Design the cover that closes the rear end of a small servo motor over its encoder, to IP54 and at about 90 °C. It meets the housing's rear face, which lies within a 40 mm square and is cut back beside each screw to 18.7 mm from the axis, through a 0.5 mm rubber gasket that works at 0.4 mm; M2 screws enter the housing at (11.2, 17) and (−17, −11.2) from the axis, and the other two corners have pockets reaching 18.4 mm sideways and 16.6 mm up or down from the axis, with 2 mm corners. Beyond that face stand the encoder, 32 mm across and 6.8 mm high, its plug socket within 12 mm of the axis, 10.6 mm high, and eight thin leads at 17 mm radius in the upper left pocket, up to 9 mm high; the cover must also be earthed to the housing, and 12,000 are needed a year.

A thin cup with no fine bores suits die casting in A380, drilled in a jig and painted. It is 13.1 mm high with a 1.8 mm end wall. Its inside ends 11.7 mm beyond the housing's face, 1.1 mm clear of the plug socket. The outside has 1.5° of draft and the inside 2°.

The 2 mm flange follows the housing's outline. Round each screw hole a land 3.2 mm across stands 0.4 mm proud. It touches the housing when the gasket is squeezed by 20%, so tightening cannot crush the rubber, and it makes the earth contact. Paint would insulate it, and paint on the faces round the lands would narrow the gasket's gap: 0.03 mm on each leaves 0.34 mm, a squeeze of 32%. So the flange's whole gasket face, lands included, and the housing's rear face are masked and stay bare.

Two thin pilots, 1.9 mm high, enter the housing's corner pockets with 0.25 mm of play each way. They place the cover before the screws go in. Inside, matching corner pockets leave room for the encoder's leads.

The model, in build123d:

```python
"""Rear cover. z = 0 is the flange's gasket face, 0.4 mm beyond the housing's face; z points to the rear, and seen from there x is to the right and y up."""

import math
from build123d import *

FRAME = 40
HALF = FRAME / 2
CHANNEL_AT, CHANNEL_R = 13.3, 3  # key channel in the two screw corners: its walls from the axis, its corner radius
FLARE = 2  # draft of channels and reliefs
EDGE_R = 0.5
CORNER_R = 3
BARREL_R = (18.1, 18.7)  # of the housing's cut-back corners, toward its front and at its rear end
SIDE_LIP = 6
LIP_BLEND = 0.6
COVER_SCREWS = [(11.2, 17), (-17, -11.2)]
POCKET = (18.4, 16.6, 2)  # corner pocket at the rear end: side, top, corner radius
GASKET_SQUEEZED = 0.4
COVER_LAND_D = 3.2  # under each screw: sets the gasket's squeeze and earths the cover
COVER_LENGTH, COVER_FLANGE = 13.1, 2
COVER_HALF, COVER_LIPS, COVER_BARREL_R, COVER_EDGE_R = 19.6, (8.1, 4.5), 18.3, 0.8
COVER_DRAFT = 1.5
COVER_WALL, COVER_ROOM_R, COVER_POCKET = 1.8, 16.9, (17.1, 15.3, 1.5)
COVER_PILOT_H, COVER_PILOT_FROM, COVER_PILOT_PLAY = 1.9, 12.5, 0.25
SCREW = {2: (0.4, 3.8, 2, 1.5, 2.3), 2.5: (0.45, 4.5, 2.5, 2, 2.8), 3: (0.5, 5.5, 3, 2.5, 3.2), 4: (0.7, 7.4, 2.4, 3.9, 4.3)}
UP = (Align.CENTER, Align.CENTER, Align.MIN)


def slope(angle):
    return math.tan(math.radians(angle))


ACROSS = Plane((0, 0, 0), z_dir=(1, 1, 0))  # mirrors one relieved corner into the other


def corner_cut(at, radius):
    """The section of a channel in the corner between +x and +y."""
    far = HALF + 5
    out = at - (far - at) * slope(FLARE)
    with BuildSketch() as cut:
        Polygon((at, at), (far, out), (far, far), (out, far), align=None)
        fillet(cut.vertices().sort_by_distance((0, 0, 0))[0], radius)
    return cut.sketch


def frame_section(channels):
    """The square body, with a key channel in the corners at these angles and the others rounded."""
    with BuildSketch() as section:
        RectangleRounded(FRAME, FRAME, CORNER_R)
        for angle in channels:
            add(corner_cut(CHANNEL_AT, CHANNEL_R), rotation=angle - 45, mode=Mode.SUBTRACT)
        fillet([v for v in section.vertices() if max(abs(v.X), abs(v.Y)) > HALF - 0.01 and min(abs(v.X), abs(v.Y)) < CHANNEL_AT], EDGE_R)
    return section.sketch


def corner_relief(top_lip, side_lip):
    """The section that a relieved corner loses, before its barrel is put back."""
    far, lean = HALF + 5, slope(FLARE)
    x = (top_lip + (HALF - side_lip - HALF * lean) * lean) / (1 - lean**2)
    with BuildSketch() as cut:
        Polygon((x, side_lip + (HALF - x) * lean), (far, side_lip - 5 * lean), (far, far), (top_lip - 5 * lean, far), align=None)
    return cut.sketch


def corner_pockets(side, top, radius):
    """The section of the pockets in the two full corners."""
    with BuildSketch() as pockets:
        with Locations((-side / 2, top / 2), (side / 2, -top / 2)):
            RectangleRounded(side, top, radius)
    return pockets.sketch


def relieved_corners(top_lip, side_lip, barrel_r):
    """What both relieved corners lose outside a barrel."""
    with BuildSketch() as cut:
        add(corner_relief(top_lip, side_lip))
        Circle(barrel_r, mode=Mode.SUBTRACT)
        fillet(cut.vertices().sort_by_distance((0, 0, 0))[:2], LIP_BLEND)
    return [cut.sketch, cut.sketch.mirror(ACROSS)]


def joint_face():
    """The outline that rear housing, gasket and cover share."""
    with BuildSketch() as face:
        add(frame_section((45, 225)))
        add(relieved_corners(CHANNEL_AT, SIDE_LIP, BARREL_R[1]), mode=Mode.SUBTRACT)
    return face.sketch


def cover_section():
    """The cover's outside where it leaves its flange."""
    with BuildSketch(Plane.XY.offset(COVER_FLANGE)) as cup:
        RectangleRounded(2 * COVER_HALF, 2 * COVER_HALF, CORNER_R)
        add(relieved_corners(*COVER_LIPS, COVER_BARREL_R), mode=Mode.SUBTRACT)
        fillet([v for v in cup.vertices() if min(abs(v.X), abs(v.Y)) < COVER_LIPS[0] + 1 and max(abs(v.X), abs(v.Y)) > COVER_HALF - 0.01], COVER_EDGE_R + 0.4)
    return cup.sketch


def cover_room():
    """The cored inside of the cover, from under its pilots."""
    deep = COVER_LENGTH - COVER_WALL + COVER_PILOT_H
    with BuildPart() as room:
        with Locations((0, 0, -COVER_PILOT_H)):
            Cone(COVER_ROOM_R, COVER_ROOM_R - deep * slope(COVER_DRAFT + 0.5), deep, align=UP, rotation=(0, 0, 45))
        for face in corner_pockets(*COVER_POCKET).faces():
            extrude(Plane.XY.offset(-COVER_PILOT_H) * face, amount=deep, dir=(0, 0, 1), taper=COVER_DRAFT + 0.5)
        fillet(room.faces().sort_by(Axis.Z)[-1].edges(), 0.8)
    return room.part


side, top, radius = POCKET
with BuildPart() as cover:
    extrude(cover_section(), amount=COVER_LENGTH - COVER_FLANGE, dir=(0, 0, 1))
    draft(cover.faces().sort_by(Axis.Z)[1:-1], Plane.XY.offset(COVER_FLANGE), COVER_DRAFT)
    fillet(cover.faces().sort_by(Axis.Z)[-1].edges(), COVER_EDGE_R)
    extrude(joint_face(), amount=COVER_FLANGE, dir=(0, 0, 1), taper=COVER_DRAFT)
    with BuildSketch():  # pilots that enter the housing's corner pockets
        add(corner_pockets(side - COVER_PILOT_PLAY, top - COVER_PILOT_PLAY, radius))
        Rectangle(2 * COVER_PILOT_FROM, FRAME, mode=Mode.SUBTRACT)
        Rectangle(FRAME, 2 * (COVER_PILOT_FROM - 2), mode=Mode.SUBTRACT)
    extrude(amount=-COVER_PILOT_H, taper=COVER_DRAFT)
    add(cover_room(), mode=Mode.SUBTRACT)
    with Locations(*[(x, y, -GASKET_SQUEEZED) for x, y in COVER_SCREWS]):
        Cylinder(COVER_LAND_D / 2, GASKET_SQUEEZED, align=UP)
        Cylinder(SCREW[2][4] / 2, GASKET_SQUEEZED + COVER_FLANGE, align=UP, mode=Mode.SUBTRACT)

result = cover.part
```
